A 9.99 mm shaft turns in two ball bearings in the boss of an arm. At its rear a fixed link bears on one inner ring; this part has to hold the front ring, so that the shaft has no end play.

- Front bearing: 10 × 19 × 5 mm, flush with the boss. Its inner ring reaches out to 12.9 mm; everything outside that stands still.
- The shaft is smooth, with no groove, flat or thread here.
- Room along the shaft: 15 mm, up to a clamp.
- End force: about 10 N, from a hose.
- It is set by hand at assembly and must come off again when bearings are changed.
- Yearly need: 200.

The smooth shaft leaves friction as the only hold, and 10 N is little, so a ring with one set screw will do. The screw must have a flat point: a cup point would raise a burr on the smooth shaft, which has only 0.03 mm of play in the ring and less in the bearings. Any mark that it still leaves is stoned off before the shaft is drawn out. Such a ring also lets the fitter push out all end play before tightening.

The ring is turned from 303 stainless and reamed to 10.02 mm, for a close slide on the shaft. A nose 12 mm wide and 1 mm long touches only the bearing's inner ring. The 17 mm body behind it therefore runs 1 mm clear of the boss and the outer ring.

The body is 6 mm long, with an M3 thread in the middle of its length. Its wall of 3.5 mm gives that screw about seven threads. At 7 mm overall, the collar leaves 8 mm free before the clamp. The outer edges of both end faces have 0.3 mm chamfers; the bore's edges and the body's edge beside the nose are drawn sharp, and are only deburred.

The part in CadQuery (millimetres):

```python
"""Wrist collar."""

import cadquery as cq

SLIP = 0.02  # what the bore has over the shaft's nominal size
SHAFT_D = 10
SHOULDER_D = 12
COLLAR = (17, 7)
LEAD = 0.3

collar = (
    cq.Workplane("XZ")
    .polyline(
        [
            (0, 0),
            (SHOULDER_D / 2 - LEAD, 0),
            (SHOULDER_D / 2, LEAD),
            (SHOULDER_D / 2, 1),
            (COLLAR[0] / 2, 1),
            (COLLAR[0] / 2, COLLAR[1] - LEAD),
            (COLLAR[0] / 2 - LEAD, COLLAR[1]),
            (0, COLLAR[1]),
        ]
    )
    .close()
    .revolve(360, (0, 0, 0), (0, 1, 0))
    .faces(">Z")
    .workplane(origin=(0, 0, COLLAR[1]))
    .hole(SHAFT_D + SLIP)
)

# radial hole through one wall
screw_hole = (
    cq.Workplane("YZ", origin=(0, 0, COLLAR[1] / 2 + 0.5))
    .circle(3 / 2)
    .extrude(COLLAR[0])
)

result = collar.cut(screw_hole)
```
